Each end of a servo motor's rotor needs a closing plate that also lets us balance the rotor. It sits on a steel shaft seat of 20.022 to 20.035 mm and lies against the laminated core. Magnets of alternating polarity end at the same face and reach out to radius 17.2 mm. A glass tape is wound over magnets and plates together, so the outsides must be level.

The plate must carry no flux from magnet to magnet and must stay tight on the shaft at 100 °C. It is fitted before balancing. The rotor weighs 0.55 kg, turns at up to 6,700 rpm and may keep an unbalance of about 2 g mm. Material may be taken from the plate's open face only. At the drive end a 24 mm collar on the shaft lies against that face and covers it out to radius 12 mm. Two go into each motor, 60,000 a year.

Steel would short-circuit the magnets' ends, so the plate is brass C260. Its density also helps in balancing: a hole 3.5 mm wide and 1.5 mm deep removes 0.12 g, which at 14 mm radius is 1.7 g mm. With 2 mm of thickness such a hole stays blind only if it is cut with a flat-bottom drill, which leaves 0.5 mm under it. An ordinary drill's point is 0.6 to 1.1 mm long and would break through to the core and the magnets. One side has room for seven.

The plate is a plain ring, stamped in a compound die. Its outside is 34.4 mm, level with the magnets for the tape.

Brass outgrows the steel shaft by about 0.013 mm on this diameter between 20 and 100 °C. The bore is therefore reamed to 19.99 mm, 0.045 mm under the largest seat, and still grips when hot. Warmed to 170 °C, the plate opens by about 0.06 mm and slides on without force.

The model, in FreeCAD:

```python
"""End plate."""

import FreeCAD as App
import Part
from FreeCAD import Vector

CORE_BORE = 20
MAGNET_R = 17.2
PLATE_T, PLATE_GRIP = 2, 0.045  # the brass end plates are the two balancing planes; they still grip at 100 C
CORE_GRIP = 0.035
CORE_SEAT = CORE_BORE + CORE_GRIP


def plain_ring(inside, outside, length):
    ring = Part.makeCylinder(outside / 2, length)
    hole = Part.makeCylinder(inside / 2, length + 2, Vector(0, 0, -1))
    return ring.cut(hole)


def make_end_plate():
    """The finished rotor is balanced by drilling into its open face with a flat-bottom drill: a hole of 3.5 x 1.5 takes off 1.7 g mm, and there is room for seven on one side."""
    return plain_ring(CORE_SEAT - PLATE_GRIP, 2 * MAGNET_R, PLATE_T)


result = make_end_plate()
Part.show(result)
```
